- An electrical terminal: a shrouded 4 mm socket drops onto it from above, and a thin wire is clamped to it below.
- Measure from the top of the 1 mm ring that it stands on.
- Below: the ring, a 3 mm plastic cap with a Ø4.2 hole, then two M4 nuts of 2 mm, two 0.5 mm washers and a 0.3 mm wire.
- Above: the socket takes a pin 19 long.
- A bought lantern spring makes the contact: 10.8 long, 3.3 bore, 0.15 thick, bowed out to 4.4. It must stay on when the socket pulls off with 3.5 N.
- It must be held against turning while the nuts are tightened.
- 0.1 A at 200 V DC, in damp, salty air.
- 10,000 a year.

Everything here is round except the grip for a spanner, so the plug is turned at both ends from 6.35 mm hexagon brass bar. The bar's own flats remain as a 3 mm collar, which seats on the ring and is held while the nuts go on. C360 cuts freely and conducts well; gilding protects the contact from salty damp.

The pin is 3.95 mm in diameter and 19 mm long, with a round nose to find the socket. A neck 3.3 mm in diameter and 11 mm long takes the 10.8 mm spring with 0.2 mm to spare. Its square shoulders keep the spring from being pulled off with the socket.

The stack below adds up to 1 + 3 + 4 + 1 + 0.3 = 9.3 mm. The M4 stud is 10 mm long, so the last nut is fully engaged with 0.7 mm left over. A 0.5 mm chamfer starts the nuts.

CAD program (CadQuery, mm):

```python
"""Plug. A solid pin with a neck for its lantern spring, on a hexagon collar with a stud."""

import math

import cadquery as cq

PLUG_L = 19
PLUG_D = 3.95
COLLAR_AF = 6.35
COLLAR_H = 3
NECK_D, NECK_Z, NECK_L = 3.3, 8.5, 11
STUD_D = 4
STUD_L = 10
STUD_CHAMFER = 0.5

r, neck, top = PLUG_D / 2, NECK_D / 2, COLLAR_H + PLUG_L

collar = cq.Workplane("XY").polygon(6, COLLAR_AF / math.cos(math.pi / 6)).extrude(COLLAR_H)

stud = cq.Workplane("XY").circle(STUD_D / 2).extrude(-STUD_L).faces("<Z").chamfer(STUD_CHAMFER)

pin = (
    cq.Workplane("XZ")
    .moveTo(0, COLLAR_H)
    .lineTo(r, COLLAR_H)
    .lineTo(r, NECK_Z)
    .lineTo(neck, NECK_Z)
    .lineTo(neck, NECK_Z + NECK_L)
    .lineTo(r, NECK_Z + NECK_L)
    .lineTo(r, top - r)
    .threePointArc((r * math.sqrt(0.5), top - r + r * math.sqrt(0.5)), (0, top))
    .close()
    .revolve(360, (0, 0, 0), (0, 1, 0))
)

result = collar.union(stud).union(pin)
```
